Design the outer half of the case for a pump's 24 V controller. The fitter takes it off to reach the motor plug.

The closed case is 40 mm deep, 92 mm high and 72 mm long, and parts at mid-depth along its length. The back half is needed in the same number and has the same outline. It holds a 1.6 mm circuit board on edge, with its back 6 mm from the outside of the wall, and takes four M2.5 screws in that wall.

A flat panel, 2 mm thick, closes each end and ties the halves together. Each panel has two M2.5 × 8 countersunk screws for this half, 3.5 mm in from the outer face and 85 mm apart.

The case stands in a room at 5 to 40 °C, and the board gives off about 2 W. People may lift the pump by it, at most 9 kg or 88 N. Volume: 1,000 lids a year.

Both halves have the same outline, so I draw one section that mates with itself when turned over. One edge has a tongue 1.8 mm long, the other a recess 2 mm deep. A single extrusion die then serves 2,000 pieces a year.

The section is 20 mm deep, with a 3 mm outer wall and 2.6 mm sides. In the back half, 3 mm gives the M2.5 screws 3/0.45 = 6 full turns. The slots for the board, 1.8 mm wide, come with the shared section and stay empty in the lid.

The corners are 6 mm thick and contain the screw ports. They are open towards the inside, so the die needs no closed core. After sawing to 72 mm, each port is tapped M2.5, 8 mm deep. Four screws share the 88 N, and even one alone could carry it.

A fine V line runs along the seam, with another halfway across each 20 mm side. 6063 extrudes well in such thin walls and spreads the board's 2 W.

The part in build123d (millimetres):

```python
"""Case lid."""

from build123d import *

PITCH = {2: 0.4, 2.5: 0.45, 3: 0.5, 4: 0.7, 5: 0.8, 6: 0.75, 8: 1, 10: 1, 20: 1}
CASE_W = 40
CASE_H = 92
CASE_L = 72
CORNER_R = 2
PORT_IN = 3.5
LINE_W = 0.8
WALL = 3
LEG = 2.6
LAP = 2
BOSS = 6
PORT_TAP = 8
BOARD_T = 1.6
CORNER_GRID = (CASE_W - 2 * PORT_IN, CASE_H - 2 * PORT_IN)
DOWN = (Align.CENTER, Align.CENTER, Align.MAX)
CUT = Mode.SUBTRACT
FRONT = Rot(90, 0, 0)
BACK = Rot(-90, 0, 0)
SCREW_PORTS = [Pos(PORT_IN, y, z) * (BACK if y > 0 else FRONT) for y in (-CASE_L / 2, CASE_L / 2) for z in (-CORNER_GRID[1] / 2, CORNER_GRID[1] / 2)]


def drilled(d, depth):
    Cylinder(d / 2, depth, align=DOWN, mode=CUT)


def case_section():
    """One extrusion gives both halves: x runs from the outer wall to the seam."""
    half, top, core = CASE_W / 2, CASE_H / 2, 2.5 - PITCH[2.5]
    with BuildSketch() as section:
        Polygon((0, 0), (WALL, 0), (WALL, top - BOSS), (BOSS, top - BOSS), (BOSS, top - LEG), (half, top - LEG), (half, top), (0, top), align=None)
        fillet(section.vertices().group_by(Axis.X)[0].sort_by(Axis.Y)[-1], CORNER_R)
        with Locations((BOSS + BOARD_T + 0.2, top - LEG)):
            Rectangle(1.5, 1.5, align=(Align.MIN, Align.MAX))  # the board's slot
        with Locations((half / 2, top), (half, top)):
            RegularPolygon(LINE_W / 2, 4, mode=CUT)
        with Locations((PORT_IN, top - PORT_IN)):  # open screw port
            Circle(core / 2, mode=CUT)
            Polygon((0, 0), (1.5, -4), (4, -1.5), align=None, mode=CUT)
        mirror(about=Plane.XZ)
        with Locations((half, top - LEG)):
            Rectangle(2 * LAP - 0.4, LEG / 2 - 0.1, align=(Align.CENTER, Align.MIN))
        with Locations((half, LEG - top)):
            Rectangle(2 * LAP, LEG / 2, align=(Align.CENTER, Align.MAX), mode=CUT)
    return section.sketch


with BuildPart() as lid:
    with BuildSketch(Plane.XZ):
        add(case_section())
    extrude(amount=CASE_L / 2, both=True)
    with Locations(SCREW_PORTS):
        drilled(2.5, PORT_TAP)

result = lid.part
```
